Here's what sits on the motor shaft. Zero is the mounting face; plus runs to the rear.

- -19.4 to -2.3: pulley, bore 6.35, clamped.
- 0.4 to 7.4 and 64.3 to 71.3: bearings, bore 8. The front one's inner ring is 12.5 outside, and nothing else of it may be touched.
- 10.5 to 62: four toothed steel cups, bore 10, magnetised north, south, south, north, with loose spacers between. They are pressed on from the rear with about 7 kN each and must not slip.
- 80.1 to 86.1: encoder hub, bore 6.35, held by a screw. A cover begins at 89.6.

Loads are 60 N sideways at -14.35, 15 N inward and 2 N·m. The rotor runs with 0.06 of air, so the journals must be true to each other and to the cups. 10,000 a year.

Ordinary steel would carry flux from the north cups to the south ones, so the shaft is non-magnetic 303 bar. It is turned, then ground between its own centre holes so that every seat shares one axis.

The cups' seat is knurled and ground to 10.03 over the crests, which grips their 10 mm bores. A 1.5 mm cone leads them on. The first stops against a 13.5 collar, whose 60 mm² take the pressing force at about 120 MPa. In front of it an 11.5 shoulder touches only the bearing's inner ring.

Journals are 8.005 js5. An undercut at each stop lets parts seat square. The ends are 6.34; bending at the mounting face is 60 × 14.35 / 25 mm³ = 34 MPa. A flat at the rear takes the hub's screw, and the front end has one 15 long.

CAD program (build123d, mm):

```python
"""Shaft."""

import math
from build123d import *

FRONT_L = 9
SPIGOT_H = 1
LEAD_IN = 0.3
REAR_L = 13
SEAT_FLOOR = 4.5
SHEET = 0.5
STATOR_SHEETS = 111
STACK_L = STATOR_SHEETS * SHEET
ROTOR_FRONT_GAP = 0.5  # to the front cap's spigot; that leaves 1.5 behind, where the rotor can be pushed
SHAFT_D, SHAFT_PLAY = 6.35, 0.01  # 1/4 inch ends
SHAFT_FRONT = 21  # beyond the mounting face
SHAFT_REAR = 10  # beyond the rear face
FLAT_DEEP, FRONT_FLAT, REAR_FLAT = 0.5, 15, 8
CORE_D, CORE_GRIP, CORE_LEAD = 10, 0.03, 1.5  # knurled, then ground to size over the crests; a long cone leads the cups on
COLLAR_D, COLLAR_EDGE = 13.5, 0.1  # its 60 mm2 bear 14 kN, twice what presses a cup on
SHOULDER_D, SHOULDER_L = 11.5, 1  # touches only the front bearing's inner ring
CENTRE_D = 2  # centre holes, for grinding
UNDERCUT_W, UNDERCUT_DEEP = 1, 0.2  # run-out at each shoulder that something is pressed against
BEARING_BORE = 8
BEARING_W = 7
JOURNAL_D = BEARING_BORE + 0.005  # k5
WAVE_H = 1.2
SHIM_T = 0.5
STACK_END = FRONT_L + STACK_L
MOTOR_L = STACK_END + REAR_L
ROTOR_AT = FRONT_L + SPIGOT_H + ROTOR_FRONT_GAP
FRONT_BEARING_AT = 0.4
REAR_SEAT_END = MOTOR_L - SEAT_FLOOR
WAVE_AT = REAR_SEAT_END - SHIM_T - WAVE_H
REAR_BEARING_AT = WAVE_AT - BEARING_W
ON = (Align.CENTER, Align.CENTER, Align.MIN)
UNDER = (Align.CENTER, Align.CENTER, Align.MAX)


def tan(degrees):
    return math.tan(math.radians(degrees))


SHAFT_END = MOTOR_L + SHAFT_REAR
COLLAR_AT = FRONT_BEARING_AT + BEARING_W + SHOULDER_L
UNDERCUTS = [(JOURNAL_D, FRONT_BEARING_AT + BEARING_W - UNDERCUT_W), (CORE_D + CORE_GRIP, ROTOR_AT), (JOURNAL_D, REAR_BEARING_AT)]
JOURNAL_END = REAR_BEARING_AT + BEARING_W + 0.5


def shaft_profile():
    """(radius, z) from the front end to the rear, with a lead-in on each step."""
    tip, journal, shoulder, collar, core = (d / 2 for d in (SHAFT_D - SHAFT_PLAY, JOURNAL_D, SHOULDER_D, COLLAR_D, CORE_D + CORE_GRIP))
    points = []
    for radius, start, end in ((tip, -SHAFT_FRONT, 0), (journal, 0, COLLAR_AT - SHOULDER_L), (shoulder, COLLAR_AT - SHOULDER_L, COLLAR_AT)):
        points += [(radius - LEAD_IN, start), (radius, start + LEAD_IN), (radius, end)]
    points += [(collar - LEAD_IN, COLLAR_AT), (collar, COLLAR_AT + LEAD_IN), (collar, ROTOR_AT - COLLAR_EDGE), (collar - COLLAR_EDGE, ROTOR_AT)]
    for radius, start, end, lead in ((core, ROTOR_AT, REAR_BEARING_AT, CORE_LEAD), (journal, REAR_BEARING_AT, JOURNAL_END, LEAD_IN), (tip, JOURNAL_END, SHAFT_END, LEAD_IN)):
        points += [(radius, start), (radius, end - lead), (radius - LEAD_IN, end)]
    return points


def ring(outside, inside, thick, edge=0):
    with BuildPart() as piece:
        Cylinder(outside / 2, thick, align=ON)
        Hole(inside / 2)
        if edge:
            chamfer(piece.edges().filter_by(GeomType.CIRCLE), edge)
    return piece.part


cone = CENTRE_D / 2 / tan(30)
with BuildPart() as shaft:
    with BuildSketch(Plane.XZ):
        Polygon((0, cone - SHAFT_FRONT), (CENTRE_D / 2, -SHAFT_FRONT), *shaft_profile(), (CENTRE_D / 2, SHAFT_END), (0, SHAFT_END - cone), align=None)
    revolve(axis=Axis.Z)
    for d, z in UNDERCUTS:
        with Locations((0, 0, z)):
            add(ring(d + 0.2, d - 2 * UNDERCUT_DEEP, UNDERCUT_W), mode=Mode.SUBTRACT)
    with Locations((SHAFT_D / 2, 0, -SHAFT_FRONT)):
        Box(2 * FLAT_DEEP, SHAFT_D, FRONT_FLAT, align=ON, mode=Mode.SUBTRACT)
    with Locations((SHAFT_D / 2, 0, SHAFT_END)):
        Box(2 * FLAT_DEEP, SHAFT_D, REAR_FLAT, align=UNDER, mode=Mode.SUBTRACT)

result = shaft.part
```
